- Moving saddle of a covered ball-screw module; 300 a year.
- Datum: mid-length, module centre line, z = 0 at the module's underside. Screw axis at z = 34.
- Sits on four guide blocks at ±20 along, ±31 across. Tops at z = 25, 35 mm clear between the rows, four M3 on 15 x 20 mm each.
- Holds a ball nut: barrel 28 x 47 mm, six M5 on a 38 mm circle at 0, 45, 135, 180, 225 and 315° as counted on the nut, flange outside one end. The flange has a grease nipple at 22.5°, which must be reached from the side, between body wall and cover.
- The other end takes a buffer ring, 28 mm outside and 14 or 20 mm long, with its back 8 mm inside the end face.
- Must reach round a fixed cover 82 mm wide, from z = 55 to 65, and over body walls that end at z = 43. The walls are 90 mm apart inside, and the floor between the rails is at z = 8.
- Carries a load above the cover on four M5, 70 x 93 mm, and two 4 mm dowels 93 mm apart. M3 accessories go on both sides.
- Load: 720 N from the nut; 360 N upright, with 49 Nm tipping along the travel and 35 Nm across it.
- Length at most 100 mm, width 102 mm.

The fixed cover dictates the section. A belly goes down between the guide blocks to hold the nut, a saddle lies on the blocks, and two wings rise outside the cover to z = 68, 3 mm above it. Gaps are 1.5 mm over the walls, 2 mm under the cover's edge and 1 mm beside it.

The belly is 34.8 mm wide in the 35 mm between the blocks, and leaves 4.5 mm under the nut's bore. The wings are 9 mm thick, enough for M5 threads.

The worst block carries 49/0.040/2 + 35/0.062/2 + 360/4 = 985 N, shared by four M3 screws. Their heads sit at z = 47, so M3 x 25 screws enter the blocks by 3 mm.

At the buffer end, a 28.1 mm seat locates the ring, and a 32 mm pocket in front of it lets the ring bulge. At 300 a year, milling from 6061 plate needs no tooling beyond a jig for the side threads.

CAD program (build123d, mm):

```python
"""Carriage."""

from dataclasses import dataclass
from functools import cache
from math import cos, radians, sin
from build123d import *

PITCH = {3: 0.5, 4: 0.7, 5: 0.8, 6: 1, 8: 1.25}
TAP_DRILL = {3: 2.5, 4: 3.3, 5: 4.2, 6: 5, 8: 6.8}
CLEARANCE = {3: 3.4, 4: 4.5, 5: 5.5, 6: 6.6, 8: 9}
COUNTERBORE = {3: 6, 4: 7.5, 5: 10, 6: 11, 8: 14}
LEAD_IN = 0.5
PRESS = 0.02
SLOT_PLAY = 0.1
REAM_UP_TO, REAM_STOCK, REAM_RUN_OUT = 10, 0.2, 1
WIDTH = 102
AXIS = 34
RAIL_SEAT = 12
RAIL_SPAN = 62
BLOCK_H = 13
BLOCK_HOLES = (15, 20)
BLOCK_SPAN = 40
BLOCK_TOP = RAIL_SEAT + BLOCK_H
CARRIAGE_L, CARRIAGE_TOP, WING_T, WING_LOW = 90, 68, 9, 44.5
WING_HOLES, WING_SIDE_SPAN, WING_SIDE_Z, DOWEL = (70, 93), 20, 62, 4
DECK, SADDLE_W, BELLY_W, BELLY, BLOCK_SCREW_SEAT = 53, 88, 34.8, 15.5, 47
SCREW_D = 16
NUT_D = 28
NUT_L = 57
NUT_FLANGE_T = 10
NUT_PCD = 38
NUT_ANGLES = (-45, 0, 45, 135, 180, 225)
NUT_TURN = -1  # degrees; aims the nut's grease nipple between body wall and cover, where a nozzle up to 8.5 across goes in
BUFFER_D = 28
BUFFER_SEAT = 2
BUFFER_POCKET_D = 32
BUFFER_POCKET = 6
NEAR_BUFFER = BUFFER_POCKET + BUFFER_SEAT - CARRIAGE_L / 2
WAYS = {"+X": (1, 0, 0), "-X": (-1, 0, 0), "+Y": (0, 1, 0), "-Y": (0, -1, 0), "+Z": (0, 0, 1), "-Z": (0, 0, -1)}
STANDING = (Align.CENTER, Align.CENTER, Align.MIN)
HANGING = (Align.CENTER, Align.CENTER, Align.MAX)


def pair(span):
    return (-span / 2, span / 2)


def corners(along, across):
    return [(a, b) for a in pair(along) for b in pair(across)]


def on_circle(pcd, angles, centre=(0, 0)):
    return [(centre[0] + pcd / 2 * cos(radians(a)), centre[1] + pcd / 2 * sin(radians(a))) for a in angles]


def both_sides(points):
    """A half outline and its mirror image about the upright centre line."""
    return [*points, *[(-y, z) for y, z in reversed(points)]]


@dataclass
class Holes:
    """Like holes in the face that looks along `face` at `level`; `spots` are their other two coordinates."""

    face: str
    level: float
    spots: list
    d: float
    depth: float
    through: bool = True
    fit: bool = False  # H7, with a lead-in
    tap: float = 0
    tap_depth: float = 0
    sink_d: float = 0
    sink_depth: float = 0
    cone_d: float = 0
    far_lead_in: bool = False  # the pin comes in from the other side
    travel: float = 0  # a slot is this much longer than wide
    toward: tuple = ()  # the spot that the slot points at

    @property
    def reamed(self):
        return self.fit and self.d <= REAM_UP_TO

    @property
    def drill(self):
        return round(self.d - REAM_STOCK, 1) if self.reamed else self.d

    def on_face(self, spot):
        k = "XYZ".index(self.face[1])
        return (*spot[:k], self.level, *spot[k:])

    @property
    def mouths(self):
        return [self.on_face(spot) for spot in self.spots]

    def slot(self, wider=0):
        """The slot's outline on its face."""
        middle = Vector(self.mouths[0])
        with BuildSketch(Plane(middle, Vector(self.on_face(self.toward)) - middle, WAYS[self.face])) as outline:
            SlotCenterToCenter(self.travel, self.d + 2 * wider)
        return outline.sketch


def tapped(face, level, spots, m, depth, through=False):
    drilled = depth if through else depth + 2 * PITCH[m]
    return Holes(face, level, spots, TAP_DRILL[m], drilled, through, tap=m, tap_depth=depth)


def cleared(face, level, spots, m, depth, sink=0):
    return Holes(face, level, spots, CLEARANCE[m], depth, sink_d=COUNTERBORE[m] if sink else 0, sink_depth=sink)


def fitted(face, level, spots, d, depth, through=False, far_lead_in=False):
    return Holes(face, level, spots, d, depth, through, fit=True, far_lead_in=far_lead_in)


def buffer_seat(face, level, spots, d):
    return Holes(face, level, spots, d + SLOT_PLAY, BUFFER_SEAT, False)


def cut_holes(groups):
    """Cuts the holes in the part that is being built."""
    for holes in groups:
        if holes.travel:
            extrude(holes.slot(), amount=-holes.depth, mode=Mode.SUBTRACT)
            extrude(holes.slot(LEAD_IN), amount=-LEAD_IN, taper=45, mode=Mode.SUBTRACT)
            continue
        with Locations(*[Plane(mouth, z_dir=WAYS[holes.face]) for mouth in holes.mouths]):
            if holes.sink_d:
                CounterBoreHole(holes.d / 2, holes.sink_d / 2, holes.sink_depth, holes.depth)
            elif holes.cone_d:
                CounterSinkHole(holes.d / 2, holes.cone_d / 2, holes.depth, 90)
            else:
                Hole(holes.d / 2, holes.depth)
            if holes.fit:
                Cone(holes.d / 2, holes.d / 2 + LEAD_IN, LEAD_IN, align=HANGING, mode=Mode.SUBTRACT)
            if holes.far_lead_in:
                with Locations((0, 0, -holes.depth)):
                    Cone(holes.d / 2 + LEAD_IN, holes.d / 2, LEAD_IN, align=STANDING, mode=Mode.SUBTRACT)
            if holes.tap:
                Hole(holes.tap / 2, holes.tap_depth)
            if holes.reamed and not holes.through:
                Hole(holes.drill / 2, holes.depth + REAM_RUN_OUT)


ON_AXIS = [(0, AXIS)]
BLOCK_SPOTS = [(x + a, y + b) for x, y in corners(BLOCK_SPAN, RAIL_SPAN) for a, b in corners(*BLOCK_HOLES)]
NUT_SPOTS = on_circle(NUT_PCD, [angle + NUT_TURN for angle in NUT_ANGLES], (0, AXIS))
WING_DOWELS = [(0, y) for y in pair(WING_HOLES[1])]
WING_SIDE_SPOTS = [(x, WING_SIDE_Z) for x in pair(WING_SIDE_SPAN)]
CARRIAGE_HOLES = {
    "blocks": cleared("+Z", CARRIAGE_TOP, BLOCK_SPOTS, 3, CARRIAGE_TOP - BLOCK_TOP, CARRIAGE_TOP - BLOCK_SCREW_SEAT),
    "wings": tapped("+Z", CARRIAGE_TOP, corners(*WING_HOLES), 5, 13),
    "dowels": fitted("+Z", CARRIAGE_TOP, WING_DOWELS, DOWEL - PRESS, 5),
    "screw": Holes("+X", CARRIAGE_L / 2, ON_AXIS, SCREW_D + 2, CARRIAGE_L),
    "nut seat": fitted("+X", CARRIAGE_L / 2, ON_AXIS, NUT_D, NUT_L - NUT_FLANGE_T + 1),
    "nut": tapped("+X", CARRIAGE_L / 2, NUT_SPOTS, 5, 11.2),
    "room to bulge": Holes("-X", -CARRIAGE_L / 2, ON_AXIS, BUFFER_POCKET_D, BUFFER_POCKET, False),
    "buffer": buffer_seat("-X", NEAR_BUFFER - BUFFER_SEAT, ON_AXIS, BUFFER_D),
    **{face: tapped(face, y, WING_SIDE_SPOTS, 3, WING_T, True) for face, y in zip(("-Y", "+Y"), pair(WIDTH))},
}


@cache
def make_carriage():
    """It sits on four blocks, holds the nut in its belly, and reaches round the cover with two wings."""
    belly = [(BELLY_W / 2, BELLY), (BELLY_W / 2, BLOCK_TOP), (SADDLE_W / 2, BLOCK_TOP), (SADDLE_W / 2, WING_LOW)]
    wing = [(WIDTH / 2, WING_LOW), (WIDTH / 2, CARRIAGE_TOP), (WIDTH / 2 - WING_T, CARRIAGE_TOP)]
    with BuildPart() as carriage:
        with BuildSketch(Plane.YZ):
            Polygon(*both_sides([*belly, *wing, (WIDTH / 2 - WING_T, DECK)]), align=None)
        extrude(amount=CARRIAGE_L / 2, both=True)
        cut_holes(CARRIAGE_HOLES.values())
    return carriage.part


result = make_carriage()
```
